Please design the wall that closes the back of a recess in a cytometer's cabinet and helps to carry the deck above. 300 a year.

Datum: x to the right from the centre wall's face, z up from the floor, y to the rear from the new wall's front face.

- Deck underside at z = 410. Floor and deck have 4.5 mm holes at x = 43 and 198, y = 13.
- The centre wall has 4.5 mm holes at z = 92 and 352, y = 13.
- The side panel's inner face is at x = 270. Its foot, 2 mm thick, lies on the floor from x = 250.
- An M10 hose coupling passes through at x = 153, z = 312, and an M16 socket at x = 58, z = 86.

Take 200 N down from the deck, the whole weight of the optics. Pumps stand behind, so expect splashes. Once the cabinet is closed, nobody can hold a nut behind this wall.

The wall has to meet three neighbours squarely and take screws from their far sides. A 2 mm steel sheet, laser cut and bent, does both. Flanges at top, bottom and left turn to the rear, and their outer faces land on deck, floor and centre wall.

Each flange has an 18 mm flat, which puts the screw line at y = 13 in its middle, 9 mm from both bend and edge. Six 5.4 mm seats take pressed-in M4 nuts, so no one has to reach behind. Two-millimetre reliefs part the bends at the corners.

Top and bottom flanges stop at x = 246, 4 mm short of the side panel's foot. The web runs on above that foot to x = 269.5, 0.5 mm from the panel. The holes for coupling and socket are 10.3 and 16.3 mm.

The deck bears on the top flange, not straight on the web. At worst all 200 N press on the flange's rear edge, 21 mm behind the web's middle: 4200 N mm on a section of 240 x 2 mm, whose modulus is 160 mm³, is 26 MPa. Mild steel yields at 140 MPa or more. As a strut of that section, 410 mm high and pinned at both ends, the web buckles at about 1970 N, nearly ten times the load. Powder coat protects against splashes. It would also insulate the wall, and the cabinet holds mains: mask the coat round the six seats, and on floor, deck and centre wall round the holes that the screws pass, so that nuts and screws earth the wall to the floor.

CAD program (CadQuery, mm):

```python
"""Recess wall.

The origin is the bench under the cabinet's front left corner; the brief's datum lies at (302, 288, 18).
"""

import math
import cadquery as cq

UP, DOWN, LEFT = (0, 0, 1), (0, 0, -1), (-1, 0, 0)
CLINCH = {3: (4.2, 6.3, 1.5), 4: (5.4, 7.9, 2), 5: (6.4, 8.7, 2)}  # self-clinching nuts: seat, body, height

WIDTH = 574
SHEET, BEND_R, LEG = 2, 2, 18  # frame and panels; LEG is the flat of a flange
KNEE, RELIEF = SHEET + BEND_R, 2  # from a flange's outer face to where its bend starts; the cut corner between two bends
SEAM = 2
SPLIT_X = 302  # the centre wall's right face
FOOT_H = 15
FLOOR_Z, DECK_Z = (FOOT_H, FOOT_H + 3), (428, 430)
FLOOR_TOP = FLOOR_Z[1]
RECESS_Y = 288
STITCH = 13  # screws stand so far behind the web's front face
RECESS_LINE = [(x, RECESS_Y + STITCH) for x in (345, 500)]
RECESS_CENTRE_SCREWS = [(RECESS_Y + STITCH, z) for z in (110, 370)]
COUPLING_THREAD, SOCKET_THREAD = 10, 16
HOST_SHEATH = (455, 330)
HOST_SOCKET = (360, 104)


def flange(start, end, outward, length, t=SHEET, r=BEND_R):
    """A bend to the rear and its flat, on the sheet's edge from start to end. The edge lies on the face inside the bend;
    outward leaves the sheet, and length is the flat beyond the bend."""
    edge = cq.Vector(*end) - cq.Vector(*start)
    arc = lambda radius, a: (radius * math.sin(math.radians(a)), r - radius * math.cos(math.radians(a)))
    return (
        cq.Workplane(cq.Plane(origin=start, xDir=outward, normal=edge.normalized()))
        .moveTo(0, 0)
        .threePointArc(arc(r, 45), (r, r))
        .lineTo(r, r + length)
        .lineTo(r + t, r + length)
        .lineTo(r + t, r)
        .threePointArc(arc(r + t, 45), (0, -t))
        .close()
        .extrude(edge.Length)
    )


LOW = FLOOR_TOP + KNEE
HIGH = DECK_Z[0] - KNEE
SIDE_FLANGE = KNEE + LEG + SEAM  # room for a side panel's flange

y, left, right, end = RECESS_Y + SHEET, SPLIT_X + KNEE, WIDTH - SHEET - 0.5, WIDTH - SIDE_FLANGE - SEAM
rim = [(end, HIGH), (left + RELIEF, HIGH), (left, HIGH - RELIEF), (left, LOW + RELIEF), (left + RELIEF, LOW), (end, LOW),
       (end + RELIEF, LOW + RELIEF), (right, LOW + RELIEF), (right, HIGH - RELIEF), (end + RELIEF, HIGH - RELIEF)]

wall = cq.Workplane("XZ", origin=(0, y, 0)).polyline(rim).close().extrude(SHEET)
for k, way in ((0, UP), (2, LEFT), (4, DOWN)):
    wall = wall.union(flange((rim[k][0], y, rim[k][1]), (rim[k + 1][0], y, rim[k + 1][1]), way, LEG))

# The seats of the self-clinching nuts that the screws go into: floor and deck in line, then the centre wall.
seat = CLINCH[4][0]
wall = wall.cut(
    cq.Workplane("XY", origin=(0, 0, FLOOR_TOP)).pushPoints(RECESS_LINE).circle(seat / 2).extrude(DECK_Z[0] - FLOOR_TOP)
)
wall = wall.cut(
    cq.Workplane("YZ", origin=(SPLIT_X, 0, 0)).pushPoints(RECESS_CENTRE_SCREWS).circle(seat / 2).extrude(SHEET)
)

for point, thread in ((HOST_SHEATH, COUPLING_THREAD), (HOST_SOCKET, SOCKET_THREAD)):
    wall = wall.cut(
        cq.Workplane("XZ", origin=(0, y, 0)).center(*point).circle((thread + 0.3) / 2).extrude(SHEET + 1)
    )

result = wall
```
